Where a manipulator's forearm meets its elbow, two steel boxes of different height butt together end to end. Design what goes between them.

Measure from the forearm's top face, downward, and from its middle plane.

- Forearm side: a welded box, 156 mm wide and 190 high, with top and bottom plates of 6 mm.
- Elbow side: a square tube, 160 mm outside with 8 mm walls. Its top lies 30 mm down, and its underside is level with the forearm's.

The load always hangs from the forearm's far end, so the joint sees 15 kN m, with the top in tension. Both boxes are of weldable structural steel and are painted afterwards. The machine works indoors; 30 are built a year.

The trouble is the step. The forearm's top plate pulls with 15,000 / 0.184 = 82 kN, but the tube's upper wall lies about 31 mm lower. Whatever stands between them is bent by 82 x 0.031 = 2.5 kN m.

A 25 mm plate, 166 mm wide, takes that at about 146 MPa even without help from the side walls. At 12 mm the same sum gives over 600 MPa, more than S355 can bear.

The plate is 196 mm high and stands 3 mm proud above and below, 3 mm beside the tube and 5 beside the forearm. These lips give the welds a ledge all round, but a narrow one. Above the forearm it holds a fillet of only 3 mm leg, 2.1 in the throat, and 82 kN over 156 mm would load that with about 250 MPa: too much for a weld that works at every lift. So the designers of both boxes are asked to cut the ends that meet the plate 2 mm short, for a gap at the weld's root, and to bevel them from outside through the full wall, at 50 degrees. Both are then welded through to the plate. The forearm's top weld then bears 82,000 / (156 x 6) = 88 MPa.

A 90 mm hole lies on the tube's axis. The plate still bends there, though less: the tube's upper wall pulls back with 15,000 / 0.152 = 98.7 kN, so 90 mm down 81.5 x 0.087 - 98.7 x 0.056 = 1.56 kN m is left. On the 85 mm of plate beside the hole that makes about 176 MPa without the side walls. It is the highest stress in the plate, and about half of S355's yield.

It is a flat rectangle with 6 mm corners, laser-cut from S355 and welded to both boxes.

The part in FreeCAD (millimetres):

```python
"""Forearm root. Takes the forearm's moment over the step into the elbow's square tube. y points up from the forearm's top face, z toward the elbow."""

import FreeCAD as App
import Part
from FreeCAD import Vector

FORE_ROOT_H = 190
FORE_BLOCK = 160
ROOT_PLATE_T = 25
ROOT_PLATE_LIP = 3  # a ledge for the welds, which go through the full, bevelled walls of both boxes
ROOT_PLATE_HOLE = 90

FORE_BLOCK_Z = FORE_BLOCK / 2 - FORE_ROOT_H

plate = Part.makeBox(
    FORE_BLOCK + 2 * ROOT_PLATE_LIP,
    FORE_ROOT_H + 2 * ROOT_PLATE_LIP,
    ROOT_PLATE_T,
    Vector(-FORE_BLOCK / 2 - ROOT_PLATE_LIP, -FORE_ROOT_H - ROOT_PLATE_LIP, 0),
)
corners = [e for e in plate.Edges if e.BoundBox.ZLength > ROOT_PLATE_T / 2]
plate = plate.makeFillet(6, corners)
hole = Part.makeCylinder(ROOT_PLATE_HOLE / 2, ROOT_PLATE_T + 2, Vector(0, FORE_BLOCK_Z, -1))

result = plate.cut(hole)
Part.show(result)
```
